- Keeps the motor leads of an electric cylinder off its spinning rotor, and catches grease thrown from the rotor's vents.
- Datum: front face of the bearing block; sizes run forwards from it.
- Block: three M4 threads on a 115 mm circle, at 30°, 150° and 270°.
- Keep clear: three 7 mm holes in the block on a 110 mm circle. Those at 0° and 180° pass air; from the one at 100° a 6 mm conduit runs forwards to the windings. Also a 10.5 mm wide pocket at 315°, from radius 56 mm outwards, where the earth lead comes out.
- Rotor: 76 mm across, 2,400 rpm, with two 8 mm vents at 19 mm.
- Winding ends start at 34 mm. A lead plug stands 8 mm out of them and comes in to radius 48 mm.
- Leads: 2.6 mm thick, at radius 50 mm or more, between 9 and 19 mm.
- Housing bore: 130 mm.
- Warm, oily air; no load but the leads' own spring.
- 250 pieces a year.

A thin sleeve with a flange and an inward lip carries almost no load. At 250 a year it is sintered from PA12 powder: no tool is needed, and the nylon insulates and won't chafe the leads.

The sleeve has an 82 mm bore, 3 mm clear of the rotor, and a 2 mm wall. At radius 43 mm it stays well inside the plug and leads. It is 32 mm long and stops 2 mm short of the windings, so the vents at 19 mm open inside it.

At the far end a 3 mm lip narrows the bore to 79 mm. Grease from the vents collects behind it, and the rotor still has 1.5 mm all round.

The flange is 3 mm thick. Only three 11 mm ears reach out to the screws. With 4 mm screw heads they end 7 mm ahead of the block, behind the leads.

The model, in OpenSCAD:

```openscad
// Lead guard. z = 0 is the block's front face and z points to the rear, so the sleeve runs toward -z; y is up.

$fn = 192;

CLEAR_4 = 4.5;  // clearance holes
GUARD_ID = 82;
GUARD_WALL = 2;
GUARD_L = 32;
GUARD_LIP_D = 79;  // keeps in what the rotor's vents throw out
GUARD_LIP = 3;
GUARD_LIP_CHAMFER = 1;
GUARD_FLANGE_D = 94;
GUARD_T = 3;
GUARD_PCD = 115;
GUARD_EAR = 11;
GUARD_ANGLE = 30;
eps = 0.01;

module spaced(pcd, count, start = 0) {
    for (k = [0 : count - 1])
        rotate(start + 360 * k / count)
            translate([pcd / 2, 0])
                children();
}

module flange() {
    difference() {
        union() {
            circle(d = GUARD_FLANGE_D);
            for (k = [0 : 2])
                rotate(GUARD_ANGLE + 120 * k)
                    hull() {
                        circle(d = GUARD_EAR);
                        translate([GUARD_PCD / 2, 0])
                            circle(d = GUARD_EAR);
                    }
        }
        spaced(GUARD_PCD, 3, GUARD_ANGLE)
            circle(d = CLEAR_4);
    }
}

// The room that the stepped bore takes
module bore() {
    lip_r = GUARD_LIP_D / 2;
    rotate_extrude()
        polygon([
            [0, -GUARD_L - eps],
            [lip_r + GUARD_LIP_CHAMFER, -GUARD_L - eps],
            [lip_r + GUARD_LIP_CHAMFER, -GUARD_L],
            [lip_r, GUARD_LIP_CHAMFER - GUARD_L],
            [lip_r, GUARD_LIP - GUARD_L],
            [GUARD_ID / 2, GUARD_LIP - GUARD_L],
            [GUARD_ID / 2, eps],
            [0, eps]
        ]);
}

module guard() {
    difference() {
        union() {
            translate([0, 0, -GUARD_T])
                linear_extrude(GUARD_T)
                    flange();
            translate([0, 0, -GUARD_L])
                cylinder(r = GUARD_ID / 2 + GUARD_WALL, h = GUARD_L);
        }
        bore();
    }
}

guard();
```
